Design one blade of a two-blade folding propeller that turns anticlockwise, seen from above. A crop-spraying drone uses four of them, so 1,600 a year.

The blade swings on an upright pivot 36 mm from the rotor axis. A brass bush is supplied for it: 8 mm bore, 9 mm high, 13 mm barrel, with a 24 mm flange 1.5 mm thick at each end. Flat washers bear on both ends of the bush, so the root may not stand above or below it. The next rotor's axis is 990 mm away, and its blades are as long as yours.

The pair must lift 90 N at 2,400 rpm and 175 N at 3,300 rpm. Expect a pull of about 2.1 kN at the higher speed, along with rain, sun, spray and grit.

The root decides this blade, since the whole pull passes through it. I mould PA6-GF30 round the bush, so its flanges lock into the plastic. The eye is 30 mm across. Beside the bush it has about 120 mm² of plastic, so 2.1 kN gives some 18 MPa of direct pull. Lift bends the root as well. At 3,300 rpm each blade lifts about 88 N, some 270 mm beyond the pivot, which makes 24 N·m. The shank is 28 mm wide and 8.7 mm deep, but rounded and fluted, so its underside would bear some 110 MPa. The pull straightens the blade and takes off part of this, but I have not worked out how much. Damp PA6-GF30 breaks at about 110 MPa, so that sum must be done before the mould is made.

Eye and shank are both about 9 mm deep and blend into the aerofoil without a step. That is too thick to mould solid, so four narrow flutes run under the shank. They start 14 mm from the pivot, beyond the bush's flange, and run side by side, nearly along the pull.

The tip radius is 444 mm, leaving 102 mm between discs. The chord peaks at about 72 mm and the pitch falls from about 20° at 155 mm radius to 11° at 400 mm, because the outer part moves faster. Thickness tapers to 1.8 mm to save mass at the tip. Fatigue at the root must be tested, with pull and lift together.

CAD program (CadQuery, mm):

```python
"""Blade CCW, from the middle of its bush on the pivot's axis; x points out to the tip and z up. The radii in BLADE and SHANK are from the rotor's axis."""

import math
import cadquery as cq

ROTOR_R = 444
PIVOT_R = 36
ROOT_D = 30
ROOT_T = 9
EYE_BUSH_D, EYE_FLANGE = 13, (24, 1.5)  # the spool that each blade is moulded round: its barrel takes the pull and its flanges the flap moment
BLADE = ((38, 14, 0, -14, 0, 8.7), (50, 14.2, 0.3, -14, -0.3, 8.7), (62, 17, 1.4, -15.5, -1.8, 8.5), (82, 23, 4, -20, -6.5, 7.2), (112, 29, 7, -29, -13, 5.2),
         (155, 30, 8, -37, -17, 4.4), (200, 27, 6, -31, -12, 4.2), (250, 24, 5, -25, -9, 4), (300, 21.5, 4, -21.5, -7, 3.6),
         (350, 19, 3, -19, -5.5, 3.2), (400, 16, 2.5, -16.5, -4, 2.8), (428, 13, 2, -14.5, -3, 2.4), (ROTOR_R, 5, 0.5, -10, -2, 1.8))
SHANK = (50, 112)  # between these radii the full shank blends into the aerofoil
FLUTE_W, FLUTE_PITCH, FLUTE_SKIN = 1.4, 6, 4.2  # round-bottomed flutes under the shank, which is too thick to mould solid
FLUTE_START, FLUTE_FAN = 14, 25  # they start at this radius from the pivot, so many degrees apart, in the bush's lee where the eye is least loaded


def sin(angle):
    return math.sin(math.radians(angle))


def cos(angle):
    return math.cos(math.radians(angle))


def tan(angle):
    return math.tan(math.radians(angle))


def polar(radius, angle):
    return radius * cos(angle), radius * sin(angle)


def round_about_z(profile):
    """A piece that is round about z, from the (radius, z) of its half section."""
    return cq.Workplane("XZ").polyline(profile).close().revolve(360, (0, 0, 0), (0, 1, 0))


def chord_point(row, share, lift, hand):
    """A point of a blade's section, that share of the chord behind the leading edge and so far above the chord."""
    r, y0, z0, y1, z1, _ = row
    pitch = math.atan2(z0 - z1, y0 - y1)
    return cq.Vector(r - PIVOT_R, hand * (y0 + (y1 - y0) * share - lift * math.sin(pitch)), z0 + (z1 - z0) * share + lift * math.cos(pitch))


def blend(row):
    """0 on the shank, 1 on the aerofoil."""
    return min(max((row[0] - SHANK[0]) / (SHANK[1] - SHANK[0]), 0), 1)


def camber(row, share):
    return blend(row) * 0.14 * (row[1] - row[3]) * share * (1 - share)


def half_thickness(row, share):
    fullness = blend(row) * 2.6 * math.sqrt(share) * (1 - share) + (1 - blend(row)) * math.sqrt(1 - abs(2 * share - 1) ** 3)
    return 0.5 + (row[5] / 2 - 0.5) * fullness


def aerofoil(row, hand):
    shares, along = (0.025, 0.1, 0.25, 0.45, 0.7, 0.88, 1), (0.06, 0.16, 0.32, 0.51, 0.73, 0.89, 1)
    upper, lower = ([chord_point(row, s, camber(row, s) + side * half_thickness(row, s), hand) for s in shares] for side in (1, -1))
    skin = cq.Edge.makeSpline([*upper[::-1], chord_point(row, 0, 0, hand), *lower], parameters=[*(-u for u in along[::-1]), 0, *along])
    return cq.Wire.assembleEdges([skin, cq.Edge.makeLine(lower[-1], upper[-1])])


def flute_section(floor):
    r, mouth = FLUTE_W / 2, FLUTE_W / 2 + ROOT_T * tan(2)
    return (
        cq.Workplane("YZ", origin=floor.toTuple())
        .moveTo(-r, -r)
        .threePointArc((0, -0.1), (r, -r))
        .lineTo(mouth, -ROOT_T)
        .lineTo(-mouth, -ROOT_T)
        .close()
        .val()
    )


def flute(offset, hand):
    """From a round end outboard of the bush, along the pull and never across it, until it runs out in the underside."""
    run = [cq.Vector(*polar(FLUTE_START, hand * FLUTE_FAN * offset / FLUTE_PITCH), ROOT_T / 2 - FLUTE_SKIN)]
    for row in (row for row in BLADE if SHANK[0] < row[0] <= SHANK[1]):
        share = 0.5 - 0.16 * blend(row) - offset / (row[1] - row[3])
        half = half_thickness(row, share)
        run.append(chord_point(row, share, camber(row, share) + (half - FLUTE_SKIN + 2 * blend(row) if blend(row) < 1 else -half - 0.6), hand))
    profile = (
        cq.Sketch()
        .polygon([(0, 0), (FLUTE_W / 2 + 0.15, 0), (FLUTE_W / 2 + 0.5, -ROOT_T), (0, -ROOT_T), (0, 0)])
        .vertices(">>X[1]")
        .fillet(0.8)
    )
    end = cq.Workplane("XZ").placeSketch(profile).revolve(360, (0, 0, 0), (0, 1, 0)).translate(run[0])
    return cq.Solid.makeLoft([flute_section(floor) for floor in run], True), end.val()


def eye_bush_profile():
    r, h, (flange, t) = EYE_BUSH_D / 2, ROOT_T / 2, EYE_FLANGE
    return [(flange / 2, h), (flange / 2, h - t), (r, h - t), (r, t - h), (flange / 2, t - h), (flange / 2, -h)]


hand = 1

root_r, half_t = ROOT_D / 2, ROOT_T / 2
end_r = root_r - half_t * tan(1)

piece = (
    round_about_z([(0, half_t), (end_r, half_t), (root_r, 0), (end_r, -half_t), (0, -half_t)])
    .union(cq.Workplane(obj=cq.Solid.makeLoft([aerofoil(row, hand) for row in BLADE])))
    .cut(round_about_z([(0, half_t), *eye_bush_profile(), (0, -half_t)]))
)
flutes = [tool for k in range(4) for tool in flute((k - 1.5) * FLUTE_PITCH, hand)]

result = cq.Workplane(obj=piece.val().cut(*flutes).clean())
```
